The top of a mains breaker cabinet that rides on a vehicle and is driven through rain. 60 a year.

Datum: the cabinet's inboard front corner, x to the rear, y toward the door, heights from the cabinet's top.
- The walls are 3 mm mild steel sheet, 355 mm in x and 255 mm in y. The part closes them from above.
- The door hangs outside the wall at y = 255. Its outer face is at y = 260 and its upper edge 6 mm below the top. It has a foam gasket behind it.
- The door opens outward and must not touch the part.
- A strip 30 mm high, on which the door's gasket presses, is welded beneath the part, above the door opening.
- A warning beacon of 120 g stands at the middle of the cabinet. It has an M22 neck with a nut below.
- No water may run onto the gasket.

Rain that runs off the top must fall clear of the door, so the sheet reaches 15 mm past the cabinet's door side. That is 10 mm beyond the door's outer face. But water clings to a flat underside, and could creep back to the wall and down onto the gasket. So a 4 mm square steel bar, 343 mm long, is welded along the underside between the rounded corners, flush with the outer edge, and the water drips off it. The bar reaches 7 mm below the top, and a door whose edge is 6 mm below the top would strike it on opening. The door's designer is therefore asked to lower that edge by 4 mm, to 10 mm below the top, which keeps it 3 mm below the bar; the gasket moves down with it and still lies on its strip. On the other three sides the sheet ends flush with the walls.

It is 3.04 mm S235, the same as the walls, and cut flat by laser. With no folds there are no open corners to seal. Its underside is 7 mm above the lowered door's edge and the bar 3 mm, so the door swings free. The corners are rounded to 6 mm, since people pass beside the vehicle.

A 22.5 mm hole takes the beacon's neck, in the middle of the cabinet. The sheet is welded to walls and gasket strip, then powder coated with them.

CAD program (OpenSCAD, mm):

```openscad
// Breaker roof, drawn where it stands on the vehicle: the cabinet's inboard front corner is at x = 1630, y = 330, and its top at z = 1300.

$fn = 96;

T3 = 3.04;
eps = 0.01;

DECK_Y = 585;
BREAKER_X = [1630, 1985];
BREAKER_Y = [330, DECK_Y];
BREAKER_TOP = 1300;
BREAKER_MIDDLE = [(BREAKER_X[0] + BREAKER_X[1]) / 2, (BREAKER_Y[0] + BREAKER_Y[1]) / 2];
DRIP_EDGE = 15; // reach past the door side
DRIP_BAR = 4;   // the square bar under its outer edge

// A box between faces, with its upright edges rounded.
module block(x0, x1, y0, y1, z0, z1, radius = 0) {
    translate([x0, y0, z0])
        linear_extrude(height = z1 - z0)
            if (radius > 0)
                offset(r = radius) offset(delta = -radius) square([x1 - x0, y1 - y0]);
            else
                square([x1 - x0, y1 - y0]);
}

// A round hole to depth on both sides of a level.
module bore(z, diameter, centre, depth) {
    translate([centre[0], centre[1], z - depth])
        cylinder(h = 2 * depth, d = diameter);
}

difference() {
    union() {
        block(BREAKER_X[0], BREAKER_X[1], BREAKER_Y[0], BREAKER_Y[1] + DRIP_EDGE,
              BREAKER_TOP - T3, BREAKER_TOP, 2 * T3);

        // drip bar, welded on between the rounded corners
        block(BREAKER_X[0] + 2 * T3, BREAKER_X[1] - 2 * T3,
              BREAKER_Y[1] + DRIP_EDGE - DRIP_BAR, BREAKER_Y[1] + DRIP_EDGE,
              BREAKER_TOP - T3 - DRIP_BAR, BREAKER_TOP - T3 + eps);
    }
    bore(BREAKER_TOP, 22.5, BREAKER_MIDDLE, 5); // for the beacon
}
```
